This is the main housing of a motor unit worn on the forearm. Datum: the arm's axis, with x = 0 at the unit's front, y toward the thumb, z out of the arm.

It sits on a saddle of 36 mm outer radius, from x = -60 to 0. From 58 degrees either side of the top the saddle has a lip of its own, out to 42.5 mm radius. M2 screws come up through the saddle at 52.5 degrees either side of the top, at x = -8 and -46.

Inside are a 16 mm motor at y -24.9, z 37.8 and a 13 mm one at y 27.8, z 42.2, reaching back to x = -57.2 and -55.2. Their 15 mm gears reach forward to x = -2.8. The plates between them rise to z = 67.

Two cord outlets with 5.5 mm stems press in at (3, -17.5, 57) and (2, 0, 46), pointing 13 and 16 degrees down, and -3.5 and 4.5 degrees toward y. A separate tail closes the rear from x = -58, and above z = 60 its tongue, 26 mm wide, reaches forward to x = -51. Beside the tongue the seam runs square through the sloping rear wall, from x = -60.1, z = 67.4 on its outside. Two M2 screws along x hold the tail, at 52.5 degrees either side of the top and 39.25 mm from the arm's axis. The tail carries a stop switch, which reaches inside to about x = -37 and up to z = 76.

Stay below z = 90. Dry indoor use, 200 a year.

Two motors beside the arm and a taller winch between them give a hollow with undercuts. At 200 a year a mould with slides doesn't pay, so the cover is printed in PA12.

The walls are mostly 2 mm. Two lobes, tilted 38 degrees to each side, house the motors, and a hump covers the winch. The thumb-side lobe clears its gear by about 0.6 mm, and the front wall clears the gears' ends by 0.8 mm. The hump tops out near z = 82.

Along each lower edge runs a rail from 36 to 42.5 mm radius. It gives the saddle screws 3 mm holes, 4 mm deep, for threaded inserts, and its rear end takes the tail's inserts.

The outlets' bores are drilled to 5.4 mm after printing, because a printed hole is too rough for a press fit of 0.1 mm. The front also has a 1.3 mm vent slot.

The part in FreeCAD (millimetres):

```python
"""Cover."""

import math
import FreeCAD as App
import Part
from FreeCAD import Vector

ARM_R = 31
WALL = 2
PRESS = 0.1
FOAM_T = 2
SADDLE_T = 3
SADDLE_R = ARM_R + FOAM_T
SADDLE_TOP = ARM_R + FOAM_T + SADDLE_T
RAIL_R, RAIL_FROM, RAIL_TO, RAIL_SCREW_ANGLE, RAIL_SCREWS_X = 42.5, 47, 57.7, 52.5, (-8, -46)
LOBE_L, LOBE_TILT, LOBE_TOP, LOBE_CHAMFER = 60, 38, 60.5, 1.8
LOBES = {1: (6, 0.8), -1: (11, 7)}  # side: its outer wall from the lobe's axis, and that corner's radius
HUMP_W, HUMP_EDGE, HUMP_CORNER = 44, 6, 9
HUMP = [(0, 10), (0, 65), (-9, 72.5), (-42, 82.5), (-53, 79.5), (-72, 47), (-72, 10)]
HUMP_FACET, FACET_T = ((-6, -12.4, 65.7), 0.25, 0.39), 1.6  # a point of the facet on the far side, and its rise to the rear and across
LOBE_FACE = 1.2, 41, {1: 18, -1: 22}  # how far it stands proud, from what height, and how far inward
VENT = (1, 54), (14, 64.5), 1.3
BLENDS = [((-3.5, 4, 50), (-5.8, 14.5, 59.5), 6, 6.2),  # from the nose up to the hump's shoulder, and its radius at each end
          ((-1.5, -15, 57), (-3, -4.5, 54.5), 4.8, 3.4)]  # from the finger outlet's foot toward the nose
TAIL_TONGUE = -51, 26, 60  # the tail cover's part of the hump: from x, width, from z
TAIL_SHOULDER = 14  # beside the tongue the seam runs square through the sloping wall, this far down the rear face
FINGER_OUTLET_POSE = (3, -17.5, 57), -3.5, 13, 0
THUMB_OUTLET_POSE = (2, 0, 46), 4.5, 16, 0
STEM_D = 5.5
STEM_L = 4.5
NOZZLE_D = 8.5
BALL_D = 8
INSERT_D = 3
INSERT_L = 3

X, Y, Z = Vector(1, 0, 0), Vector(0, 1, 0), Vector(0, 0, 1)


def pose(at, yaw=0, pitch=0, roll=0):
    return App.Placement(Vector(*at), App.Rotation(yaw, pitch, roll))


def turn(axis, angle):
    return App.Placement(Vector(), App.Rotation(axis, angle))


def put(placement, shape):
    return shape.transformed(placement.toMatrix())


def polar(r, angle):
    return Vector(r * math.cos(math.radians(angle)), r * math.sin(math.radians(angle)), 0)


def along(a, b, side):
    """A frame at a whose X points to b, with Y toward side."""
    a, b = Vector(*a), Vector(*b)
    return App.Placement(a, App.Rotation(b - a, side, Vector(), "XYZ"))


def rod(d, z0, z1):
    return Part.makeCylinder(d / 2, abs(z1 - z0), Vector(0, 0, min(z0, z1)))


def block(x0, x1, y0, y1, z0, z1):
    return Part.makeBox(x1 - x0, y1 - y0, z1 - z0, Vector(x0, y0, z0))


ACROSS = turn(Vector(1, 1, 1), 120)  # a frame whose Z runs along the limb


def taper(long, root, tip):
    """A round limb along X with a ball at each end."""
    lean = math.degrees(math.asin((root - tip) / long))
    end = Vector(long, 0, 0)
    p0, p1 = Vector(-root, 0, 0), polar(root, 90 - lean)
    p2, p3 = end + polar(tip, 90 - lean), Vector(long + tip, 0, 0)
    outline = Part.Wire([
        Part.Arc(p0, polar(root, 135), p1).toShape(),
        Part.makeLine(p1, p2),
        Part.Arc(p2, end + polar(tip, 45), p3).toShape(),
        Part.makeLine(p3, p0),
    ])
    return Part.Face(outline).revolve(Vector(), X, 360)


def arc_of(inner, outer, start, end, x0, x1):
    """Part of a tube along X, between two angles counted from Z toward Y."""
    corners = [(x0, inner), (x1, inner), (x1, outer), (x0, outer), (x0, inner)]
    face = Part.Face(Part.makePolygon([Vector(x, 0, z) for x, z in corners]))
    face.rotate(Vector(), -X, start)
    return face.revolve(Vector(), -X, end - start)


def rounded(corners, radius, inset):
    """A face in XZ from its corners, all of them rounded, with its outline moved inward by inset."""
    points = [Vector(x, 0, z) for x, z in corners]
    r = radius - inset
    arcs = []
    for i, corner in enumerate(points):
        before = (points[i - 1] - corner).normalize()
        after = (points[(i + 1) % len(points)] - corner).normalize()
        middle = (before + after).normalize()
        half = before.getAngle(after) / 2
        centre = corner + middle * (radius / math.sin(half))
        reach = radius / math.tan(half)
        arcs.append((centre + (corner + before * reach - centre) * (r / radius),
                     centre - middle * r,
                     centre + (corner + after * reach - centre) * (r / radius)))
    edges = []
    for i, arc in enumerate(arcs):
        edges += [Part.makeLine(arcs[i - 1][2], arc[0]), Part.Arc(*arc).toShape()]
    return Part.Face(Part.Wire(edges))


def radial(angle, x, r):
    """A frame on the saddle whose Z points away from the arm."""
    return turn(X, -angle) * App.Placement(Vector(x, 0, r), App.Rotation())


def lobe(side, inset, x0, x1):
    outer, corner = LOBES[side]
    wall, top = side * (outer - inset), LOBE_TOP - inset
    box = block(x0, x1, *sorted((wall, -side * 22)), top - 35, top)
    if corner > inset:
        edges = [e for e in box.Edges
                 if abs(e.CenterOfMass.y - wall) < 1e-6 and abs(e.CenterOfMass.z - top) < 1e-6]
        box = box.makeFillet(corner - inset, edges)
    return put(turn(X, -side * LOBE_TILT), box)


def hump(inset):
    half = HUMP_W / 2 - inset
    crown = rounded(HUMP, HUMP_CORNER, inset)
    crown.translate(Vector(0, -half, 0))
    crown = crown.extrude(Vector(0, 2 * half, 0))
    edges = [e for e in crown.Edges if abs(abs(e.CenterOfMass.y) - half) < 1e-6]
    crown = crown.makeFillet(HUMP_EDGE - inset, edges)
    at, rear, across = HUMP_FACET
    normal = Vector(rear, -across, 1).normalize()
    facet = App.Placement(Vector(*at) - normal * min(inset, FACET_T), App.Rotation(Z, normal))
    return crown.cut(put(facet, block(-100, 100, -100, 100, 0, 100)))


REAR_SLOPE = Vector(HUMP[5][0] - HUMP[4][0], 0, HUMP[5][1] - HUMP[4][1]).normalize()
REAR_FACE = App.Placement(Vector(HUMP[4][0], 0, HUMP[4][1]), App.Rotation(REAR_SLOPE, -Y, Vector(), "XYZ"))
FINGER_OUTLET, THUMB_OUTLET = pose(*FINGER_OUTLET_POSE) * ACROSS, pose(*THUMB_OUTLET_POSE) * ACROSS
SEAM_X = WALL - LOBE_L
RAIL_SCREWS = [radial(side * RAIL_SCREW_ANGLE, x, SADDLE_R) for side in (1, -1) for x in RAIL_SCREWS_X]
TAIL_SCREWS = [radial(side * RAIL_SCREW_ANGLE, -LOBE_L, (SADDLE_TOP + RAIL_R) / 2) * turn(Y, -90) for side in (1, -1)]


def housing():
    """Two motor lobes and the hump between them, as one shell."""
    shell = hump(0)
    for side in LOBES:
        proud, foot, inward = LOBE_FACE
        tilt = turn(X, -side * LOBE_TILT)
        edge = tilt * App.Placement(Vector(proud, 0, LOBE_TOP), App.Rotation(Y, 45))
        motor = lobe(side, 0, -LOBE_L, proud)
        motor = motor.cut(put(edge, block(-5, 5, -30, 30, -LOBE_CHAMFER / math.sqrt(2), 5)))
        motor = motor.cut(put(tilt, block(0, 5, -30, 30, 0, foot)))
        motor = motor.cut(put(tilt, block(0, 5, *sorted((-side * inward[side], -side * 30)), 0, 70)))
        shell = shell.fuse(motor)
    fairing = put(FINGER_OUTLET * along((0, 0, -1), (0, 0, -2), X), taper(17, NOZZLE_D / 2 + 1, 2.5))
    shell = shell.fuse(fairing.cut(put(FINGER_OUTLET, rod(20, 0, 10))))  # fairing of the finger outlet
    shell = shell.fuse(put(THUMB_OUTLET, Part.makeCone(8, BALL_D / 2, 4, Vector(0, 0, -4))))  # nose
    for start, end, *radii in BLENDS:
        blend = put(along(start, end, -X), taper(math.dist(start, end), *radii))
        shell = shell.fuse(blend.cut(put(FINGER_OUTLET, rod(NOZZLE_D + 2, 0, 10))))
    shell = shell.removeSplitter()
    shell = shell.cut(hump(WALL))
    for side in LOBES:
        shell = shell.cut(lobe(side, WALL, SEAM_X, -WALL))
        shell = shell.fuse(arc_of(SADDLE_TOP - 1, RAIL_R, *sorted((side * RAIL_FROM, side * RAIL_TO)), -LOBE_L, 0))
    return shell.cut(put(ACROSS, rod(2 * SADDLE_TOP, -90, 10))).removeSplitter()


def tail_room(gap):
    x, wide, z = TAIL_TONGUE
    rear = block(-90, SEAM_X, -60, 60, 0, 100).cut(put(REAR_FACE, block(-30, TAIL_SHOULDER - gap, -70, 70, -10, 10)))
    return rear.fuse(block(-90, x + gap, -wide / 2 - gap, wide / 2 + gap, z, 100))


def slot(start, middle, end, wide):
    """A face across X along a clockwise arc, with round ends."""
    centre = Part.Arc(start, middle, end).toShape().Curve.Center
    a, b, c = [(p - centre).normalize() * (wide / 2) for p in (start, middle, end)]
    return Part.Face(Part.Wire([
        Part.Arc(start + a, middle + b, end + c).toShape(),
        Part.Arc(end + c, end + c.cross(X), end - c).toShape(),
        Part.Arc(end - c, middle - b, start - a).toShape(),
        Part.Arc(start - a, start - a.cross(X), start + a).toShape(),
    ]))


(y0, z0), (y1, z1), wide = VENT
cover = housing().cut(tail_room(0.2))
vent = slot(Vector(1, y0, z0), Vector(1, (y0 + y1) / 2 - 0.6, (z0 + z1) / 2 + 0.8), Vector(1, y1, z1), wide)
cover = cover.cut(vent.extrude(Vector(-5, 0, 0)))
for outlet in (FINGER_OUTLET, THUMB_OUTLET):
    cover = cover.cut(put(outlet, rod(STEM_D - PRESS, -STEM_L - 2.5, 1)))
for screw in RAIL_SCREWS:
    cover = cover.cut(put(screw, rod(INSERT_D, 0, SADDLE_T + INSERT_L + 1)))
for screw in TAIL_SCREWS:
    cover = cover.cut(put(screw, rod(INSERT_D, 0, -WALL - INSERT_L - 2)))

result = cover.removeSplitter()
Part.show(result)
```
